Behind the thumb of a prosthetic left hand, one corner of the palm needs its own cover, so that the main palm shell can be removed without taking off the thumb. Measure from the wrist's centre, x to the fingers, y to the thumb, z out of the palm. The main shell meets it at y 0 and slides a tongue under it, 2.2 mm below the skin, as far as y 4. The wrist band's edge is a plane through x 9 that leans 24° toward the fingers as it rises, and the thumb's opening starts at x 23.8. The palm's skin there is 65 mm wide at x 14 and 21 mm high on the thumb's side. Toward the back of the hand it ends on a curve that rises from z −11.5 at x 10 to −9 at x 26; the back cover's edge lies below that, at about z −14 to −15. The chassis has an M2 thread facing the thumb's side at (19.5, 26, −4.2) and a 3.4 mm hole, 3 mm deep, at (12.8, −4.5) in x and z, open at y 24. It may be pushed with 15 N and gets wet; 50 a year.

This is a small piece of double-curved skin with two posts, wanted 50 times a year, so it is powder printed in PA12 and painted like its surroundings.

The wall is 2 mm, which leaves 0.2 mm over the shell's tongue. The edge toward the shell stops at y 0.3 for an even seam, and the wrist edge stays 0.3 mm clear of the band.

One screw is enough if something else stops the cover from turning. A 7.4 mm post lands on the chassis at y 26 and takes the M2 screw, whose head sinks down a 4.6 mm well onto 3 mm of nylon. A 3 mm peg, 6.7 mm from it, enters the chassis hole by 2.5 mm and limits the turn. Peg and screw each have 0.2 mm of play a side in their holes, which by itself would let the cover tilt 3.4° either way. That is about 1.5 mm at the top of the wrist edge, 26 mm above the screw, and more than the seam there. So the wrist seam is set even by hand before the screw is tightened. Post and peg both point along y, so the cover goes on from the thumb's side.

The part in CadQuery (millimetres):

```python
"""Thenar cover. The corner of the palm behind the thumb, apart so that the palm shell comes off with the thumb in place"""

import math
import cadquery as cq

PLAY = 0.3
WALL = 2
PALM_ROWS = [(-6, 28, -22, -5, (16, 15, 16), 3), (14, 32.5, -24.5, -5, (21, 20, 21), 3.2), (28, 37, -25.5, -5, (28, 25, 22), 3.2), (40, 40, -25.5, -5, (30, 24, 21), 3.4), (52, 41.5, -25, -5, (27, 19, 21), 3.6),
             (64, 41.5, -23.5, -5, (23, 18, 23), 4), (76, 41.5, -20.5, -5, (22, 15, 18.5), 4.5), (90, 41.5, -18, -5, (20, 13, 14.5), 4.5), (106, 41.5, -16, -5, (14, 10, 12), 4.5)]
WRIST_SLANT = 24
WRIST_TO = 9
PALM_EDGE = [(-10, -13), (10, -11.5), (26, -9), (56, -3.5), (80, -1), (110, 0)]
THUMB_OPENING = [(23.8, 50), (23.8, -4, 6), (31, -12, 6), (53, -12, 8), (66.5, 4, 8), (66.5, 34, 1), (63, 50)]
THENAR_POST = (19.5, 26, -4.2)
THENAR_PEG = (12.8, 21.5, -4.5)
M2_CLEAR = 2.4
M2_HEAD = 4.6
PEG_D = 3


def post(start, d, length):
    """A cylinder from start along +y."""
    return cq.Workplane("XZ", origin=start).circle(d / 2).extrude(-length)


def crown(s, ulnar, front, radial):
    """Blends three heights across a section, from s = -1 to 1."""
    return front + ((radial if s > 0 else ulnar) - front) * math.sin(min(abs(s) / 0.65, 1) * math.pi / 2) ** 2


def section(x, half, back, mid, ulnar, front, radial, n, count=32):
    """A closed superellipse across x, whose front follows three heights."""
    points = []
    for k in range(count):
        t = 2 * math.pi * k / count - math.pi / 2
        r = (abs(math.cos(t)) ** n + abs(math.sin(t)) ** n) ** (-1 / n)
        s, rise = r * math.cos(t), r * math.sin(t)
        top = crown(s, ulnar, front, radial)
        points.append(cq.Vector(x, half * s, mid + rise * (top - mid if rise > 0 else mid - back)))
    return cq.Wire.assembleEdges([cq.Edge.makeSpline(points, periodic=True, parameters=[6 * k for k in range(count + 1)])])


def row_at(rows, x):
    """The sizes at x, on curves that pass through the rows and never overshoot them."""
    table = [(*r[:4], *r[4], r[5]) for r in rows]
    rates = [[(v - u) / (b[0] - a[0]) for u, v in zip(a, b)] for a, b in zip(table, table[1:])]
    slopes = [rates[0], *([2 * p * q / (p + q) if p * q > 0 else 0 for p, q in zip(a, b)] for a, b in zip(rates, rates[1:])), rates[-1]]
    k = max(i for i, r in enumerate(table[:-1]) if r[0] <= x or i == 0)
    h = table[k + 1][0] - table[k][0]
    t = (x - table[k][0]) / h
    return [(1 + 2 * t) * (1 - t) ** 2 * a + t * (1 - t) ** 2 * h * p + t * t * (3 - 2 * t) * b + t * t * (t - 1) * h * q for a, b, p, q in zip(table[k], table[k + 1], slopes[k], slopes[k + 1])]


def body(rows, inset=0, steps=14):
    """A smooth solid through the rows, or the one that lies inset inside it."""
    start, end = rows[0][0], rows[-1][0]
    sizes = [row_at(rows, start + (end - start) * k / steps) for k in range(steps + 1)]
    loft = cq.Solid.makeLoft([section(x, half - inset, back + inset, mid, u - inset, f - inset, r - inset, n) for x, half, back, mid, u, f, r, n in sizes])
    return cq.Workplane(obj=loft)


def past_wrist(x):
    """All that lies on the hand's side of the slanted wrist plane through x."""
    return (
        cq.Workplane("XY")
        .box(200, 200, 200, centered=(False, True, True))
        .rotate((0, 0, 0), (0, 1, 0), WRIST_SLANT)
        .translate((x, 0, 0))
    )


def palm_front(wall):
    front = (
        cq.Workplane("XZ")
        .spline(PALM_EDGE)
        .lineTo(110, 40)
        .lineTo(-10, 40)
        .close()
        .extrude(50, both=True)
    )
    return (
        body(PALM_ROWS)
        .intersect(front)
        .intersect(past_wrist(WRIST_TO + PLAY))
        .cut(body(PALM_ROWS, wall))
    )


posts = (
    post(THENAR_POST, 7.4, 15)
    .union(post(THENAR_PEG, PEG_D, 15))
    .intersect(body(PALM_ROWS, WALL / 2))
)
corner = (
    cq.Workplane("XY", origin=(0, PLAY, -20))
    .box(THUMB_OPENING[0][0], 50 - PLAY, 60, centered=False)
)
x, y, z = THENAR_POST

result = (
    palm_front(WALL)
    .union(posts)
    .intersect(corner)
    .cut(post(THENAR_POST, M2_CLEAR, 3))
    .cut(post((x, y + 3, z), M2_HEAD, 12))
)
```
